Rotor shaft for a belt-driving servo motor, 3000 rpm, 3 N m peak. Positions are behind the motor's mounting face unless stated.

- Output: 14 k6, reaching 30 in front of the face, plain, M5 centre thread. The belt pulls 225 N at its middle; 43 N acts along the axis.
- Front bearing 15 x 35 x 11, from 9 to 20.
- Rear bearing 15 x 32 x 9, from 98 to 107; its inner ring must be held both ways.
- Rotor packs, bore 18, from 31 to 63, each with two opposite keys 3.85 wide and 0.85 high. They go on from the rear, pressed.
- Rings 4 thick, bore 17.98, pressed on at either end of the packs; the front one needs a stop.
- Encoder: seats at 113 with a taper plug of 9.25, 1:10, entering 10; an M5 screw reaches 19 into the shaft.
- The stator's bore is 33.

Build rate: 6,000 a year.

Everything is round about one axis, so the shaft is turned from C45 and its seats are ground. Each ground shoulder has a relief 1.3 wide and 0.2 deep for the wheel.

The belt gives 300 N at the front bearing and 75 N at the rear. Bending stress peaks at the front journal's relief: 6.3 N m on 14.6 mm is 21 MPa, low for C45.

A 20 mm collar from 20 to 27 stops the front bearing on one side and the first ring on the other. The packs' seat is 18.02, for a light press. Behind it the neck drops to 17, so the packs pass freely until they reach the seat. Two keyways, 4 wide and 1 deep, lie opposite each other for balance and run out along the neck.

The neck's end stops the rear bearing, and a groove of 14.3 takes a circlip behind it. The taper is 11 deep, so the plug never bottoms, and 10 mm of M5 thread follows.

The model, in FreeCAD:

```python
"""Shaft."""

from math import radians, tan

import FreeCAD as App
import Part
from FreeCAD import Vector

OUTPUT_D, OUTPUT_L = 14, 30
CHAMFER = 0.5
THREADS = {2.5: (0.45, 2.9), 3: (0.5, 3.4), 4: (0.7, 4.5), 5: (0.8, 5.5)}
FRONT_BEARING = (15, 35, 11, 21.4)
REAR_BEARING = (15, 32, 9, 20.4)
FRONT_BEARING_Z, REAR_BEARING_Z = -9, -98  # their front faces
JOURNAL_FIT = 0.01
WAVE_GAP = 1.5
CIRCLIP_GROOVE_D = 14.3
CIRCLIP_GROOVE_W = 1.1
SHEET, SHEETS, STACK_FRONT = 0.5, 64, -31
STACK = SHEET * SHEETS
CORE_BORE = 18
CORE_FIT = 0.02
KEYS = 2
KEY_W = 4
KEY_DEPTH = 1
RING_T = 4
COLLAR_D, NECK_D, LAND_UNDER, UNDERCUT_W, UNDERCUT_DEPTH = 20, 17, 0.1, 1.3, 0.2
SHAFT_END = -113
TAPER_D, TAPER, TAPER_L = 9.25, 1 / 10, 11  # the encoder makers' taper 9.25, 1:10; its screw takes 5 N m
TAPER_THREAD_L, OUTPUT_THREAD_L, CENTRE_D = 10, 12.5, 6.5  # centre thread DIN 332 - M5
STACK_BACK = STACK_FRONT - STACK
FRONT_BOSS_END = FRONT_BEARING_Z - FRONT_BEARING[2]
FRONT_LIP = FRONT_BEARING_Z + WAVE_GAP
CORE_SEAT_FROM, CORE_SEAT_TO = STACK_FRONT + RING_T, STACK_BACK - RING_T - 1
CIRCLIP_Z = REAR_BEARING_Z - REAR_BEARING[2]


def slope(angle):
    return tan(radians(angle))


def turned(*corners):
    """A solid of revolution about Z from the corners (r, z) of its half section."""
    points = [Vector(r, 0, z) for r, z in corners]
    face = Part.Face(Part.makePolygon(points + points[:1]))
    return face.revolve(Vector(0, 0, 0), Vector(0, 0, 1), 360)


def tap_drill(size):
    return size - THREADS[size][0]


def drill_depth(size, thread_length):
    return thread_length + 2 * THREADS[size][0]


def tapped_hole(size, length):
    """The room of a blind thread and its drill, from z = 0 down."""
    r, depth = tap_drill(size) / 2, drill_depth(size, length)
    return turned((0, 0), (size / 2, 0), (size / 2, -length), (r, -length), (r, -depth), (0, -depth - r / slope(59)))


FRONT_JOURNAL, REAR_JOURNAL, CORE_SEAT = FRONT_BEARING[0] + JOURNAL_FIT, REAR_BEARING[0] + JOURNAL_FIT, CORE_BORE + CORE_FIT
FRONT_LAND, REAR_LAND = FRONT_BEARING[0] - LAND_UNDER, REAR_BEARING[0] - LAND_UNDER
KEYWAY_END = STACK_FRONT + 0.5


def undercut(d, shoulder, way):
    """Corners of the grinding relief at a shoulder, from the shoulder outward along Z."""
    root, end = d / 2 - UNDERCUT_DEPTH, shoulder + way * UNDERCUT_W
    return [(root, shoulder), (root, end), (d / 2, end)]


def keyway():
    """The room of the keyway on the +Y side, round at its front end."""
    x, y, back = KEY_W / 2, CORE_BORE / 2 - KEY_DEPTH, REAR_BEARING_Z - KEY_W / 2
    left, right = Vector(-x, y, KEYWAY_END), Vector(x, y, KEYWAY_END)
    end = Part.Arc(left, Vector(0, y, KEYWAY_END + x), right).toShape()
    sides = Part.makePolygon([right, Vector(x, y, back), Vector(-x, y, back), left])
    return Part.Face(Part.Wire([end] + sides.Edges)).extrude(Vector(0, 2 * KEY_DEPTH, 0))


taper_end = SHAFT_END + TAPER_L
shaft = turned(
    (0, OUTPUT_L), (OUTPUT_D / 2 - 1, OUTPUT_L), (OUTPUT_D / 2, OUTPUT_L - 1), *undercut(OUTPUT_D, 0, 1)[::-1],
    (FRONT_LAND / 2, 0), (FRONT_LAND / 2, FRONT_LIP), (FRONT_JOURNAL / 2, FRONT_LIP - CHAMFER),
    *undercut(FRONT_JOURNAL, FRONT_BOSS_END, 1)[::-1], (COLLAR_D / 2, FRONT_BOSS_END), (COLLAR_D / 2, CORE_SEAT_FROM),
    *undercut(CORE_SEAT, CORE_SEAT_FROM, -1), (CORE_SEAT / 2, CORE_SEAT_TO + CHAMFER),
    (NECK_D / 2, CORE_SEAT_TO - 1), (NECK_D / 2, REAR_BEARING_Z), *undercut(REAR_JOURNAL, REAR_BEARING_Z, -1),
    (REAR_JOURNAL / 2, CIRCLIP_Z), (CIRCLIP_GROOVE_D / 2, CIRCLIP_Z), (CIRCLIP_GROOVE_D / 2, CIRCLIP_Z - CIRCLIP_GROOVE_W),
    (REAR_LAND / 2, CIRCLIP_Z - CIRCLIP_GROOVE_W), (REAR_LAND / 2, SHAFT_END + 0.4), (REAR_LAND / 2 - 0.4, SHAFT_END),
    (TAPER_D / 2, SHAFT_END), ((TAPER_D - TAPER_L * TAPER) / 2, taper_end), (0, taper_end))
taper_thread = tapped_hole(5, TAPER_THREAD_L).rotated(Vector(0, 0, 0), Vector(1, 0, 0), 180)
shaft = shaft.cut(taper_thread.translated(Vector(0, 0, taper_end)))
shaft = shaft.cut(tapped_hole(5, OUTPUT_THREAD_L).translated(Vector(0, 0, OUTPUT_L)))
shaft = shaft.cut(turned((0, OUTPUT_L), (CENTRE_D / 2, OUTPUT_L), (0, OUTPUT_L - CENTRE_D / 2 / slope(30))))
for k in range(KEYS):  # keyways of the rotor packs, open along the neck
    shaft = shaft.cut(keyway().rotated(Vector(0, 0, 0), Vector(0, 0, 1), k * 360 / KEYS))

result = shaft.removeSplitter()
Part.show(result)
```
